Behind a servo motor's stator, the winding's leads must get past a spinning brake disc without ever touching it. Measured back from the stack, the winding reaches 7 mm and is 80 mm across. The disc, 68 mm across, turns at 3,600 rpm from 7 to 11 mm, and a fixed 70 mm brake follows from 11.2 mm. Outside there is an 84.9 mm aluminium bore up to 11.8 mm, then an 83 mm one. The leads end in two plug headers, 4 mm high and 10 and 6 mm wide, at 115° and 68° round the axis. Their front ends lie at 11 mm and they must be held firmly while plugs are pushed in. The leads carry up to 400 V, and the place gets as hot as the winding's end. Production is 300 motors a year.

An insulator that stays stiff beside a hot winding points to phenolic laminate. It comes as tube, so the ring is turned and only its two channels are milled.

The ring is 16 mm long and rests against the stack. Its front is bored to 80.6 mm to clear the winding. Behind that the bore narrows to 70.8 mm, which shrouds the disc and clears the brake by 0.4 mm a side. Outside it is 84.8 mm, a sliding fit for glue, then 82.4 mm where the bore around it narrows.

The channels are open outward, 0.1 mm wider than the headers, and have rounded corners that match theirs. Each keeps a 1.5 mm floor between the leads and the disc. The headers lie in the last 5 mm and are glued there, so the push on a plug goes into the ring.

CAD program (CadQuery, mm):

```python
"""Lead guard. z runs rearward from the motor's front flange face; the stack ends at z = 46."""

import cadquery as cq

REAR_AT = 54
SPIGOT_L = 3.8
STATOR_D = 85
STACK_AT = 16
STACK_L = 30
STACK_END = STACK_AT + STACK_L
STATOR_SEAT_D = STATOR_D - 0.1  # the housing's bore: the stator is shrunk into it, the guard slides in and is glued
ROTOR_BACK = 53
LEAD_RING = (74, 80)
BRAKE_D = 70
BRAKE_ROOM_D = 83
GUARD_BORE, GUARD_D, GUARD_TAIL_D, GUARD_SLEEVE_BORE = BRAKE_D + 0.8, STATOR_SEAT_D - 0.1, BRAKE_ROOM_D - 0.6, LEAD_RING[1] + 0.6
GUARD_COLLAR, GUARD_END, CHANNEL_FLOOR, CHANNEL_PLAY = ROTOR_BACK + 0.3, 62, 36.9, 0.1
HEADER_H = 4
HEADER_R = 1.6
PHASE_PLUG = dict(poles=3, pitch=3, width=10, angle=115)
SENSOR_PLUG = dict(poles=2, pitch=2, width=6, angle=68)
CHAMFER = 0.5
HOUSING_TO = REAR_AT + SPIGOT_L
GUARD_OUTSIDE = [(GUARD_D - 1, STACK_END), (GUARD_D, STACK_END + CHAMFER), (GUARD_D, HOUSING_TO), (GUARD_TAIL_D, HOUSING_TO),
                 (GUARD_TAIL_D, GUARD_END - CHAMFER), (GUARD_TAIL_D - 1, GUARD_END)]
GUARD_INSIDE = [(GUARD_BORE + 0.6, GUARD_END), (GUARD_BORE, GUARD_END - 0.3), (GUARD_BORE, GUARD_COLLAR),
                (GUARD_SLEEVE_BORE, GUARD_COLLAR), (GUARD_SLEEVE_BORE, STACK_END)]


def half_section(*outlines):
    """The face to revolve about z."""
    return cq.Workplane("XZ").polyline([(d / 2, z) for outline in outlines for d, z in outline]).close()


guard = half_section(GUARD_OUTSIDE, GUARD_INSIDE).revolve(360, (0, 0, 0), (0, 1, 0))

for plug in (PHASE_PLUG, SENSOR_PLUG):
    channel = (
        cq.Workplane("XY")
        .box(3 * HEADER_H, plug["width"] + CHANNEL_PLAY, GUARD_END - ROTOR_BACK, centered=(False, True, False))
        .edges("|Z")
        .fillet(HEADER_R)
        .translate((CHANNEL_FLOOR, 0, ROTOR_BACK))
        .rotate((0, 0, 0), (0, 0, 1), plug["angle"])
    )
    guard = guard.cut(channel)

result = guard
```
